A cooking-power dial needs a dark ring with marks that turns with its silver-painted knob and is read under a fixed pointer above the dial. The ring lies in a flat seat in the knob, 34 mm inside, 50.3 outside and 1.4 deep, and is glued there. Clockwise from the knob's upright grip, the nine settings fall at 90, 45, 0, -45 and -90 degrees for microwaves, at -112.5, -135 and -157.5 for microwaves with grill, and at -180 for the grill alone. Fingers and kitchen cleaner touch it daily; it carries no load beyond that. One goes into each oven, 200,000 a year.

Moulding the ring apart from the knob, in black ABS, keeps the dark field free of the knob's silver paint without masking.

It is 50 mm outside, 34.2 inside and 1.4 thick: flush with the seat's rim, with 0.1 to 0.15 mm of play all round for glue.

The marks lie on a radius of 22 mm. Nine dots of 2.6 mm show the settings. Between the microwave settings, dots of 1.2 mm stand every 9 degrees; the grill settings have none between them, so the two ranges look different at a glance.

All marks are sunk 0.3 mm. They come straight from the mould, need no printing and can't be rubbed off.

The model, in CadQuery:

```python
"""Power scale. Five microwave steps, three with the grill, and the grill alone."""

from math import cos, radians, sin
import cadquery as cq

KNOB_D = 34
SCALE_R = 22


def polar(r, clockwise):
    return r * sin(radians(clockwise)), r * cos(radians(clockwise))


SCALE_D = 50
SCALE_T = 1.4
dots = [(a, 1.2 if a % 45 else 2.6) for a in range(-90, 91, 9)] + [(-90 - 22.5 * k, 2.6) for k in range(1, 5)]

result = cq.Workplane("XY").circle(SCALE_D / 2).circle((KNOB_D + 0.2) / 2).extrude(SCALE_T)

for size in (1.2, 2.6):
    recesses = (
        cq.Workplane("XY", origin=(0, 0, SCALE_T))
        .pushPoints([polar(SCALE_R, angle) for angle, d in dots if d == size])
        .circle(size / 2)
        .extrude(-0.3)
    )
    result = result.cut(recesses)
```
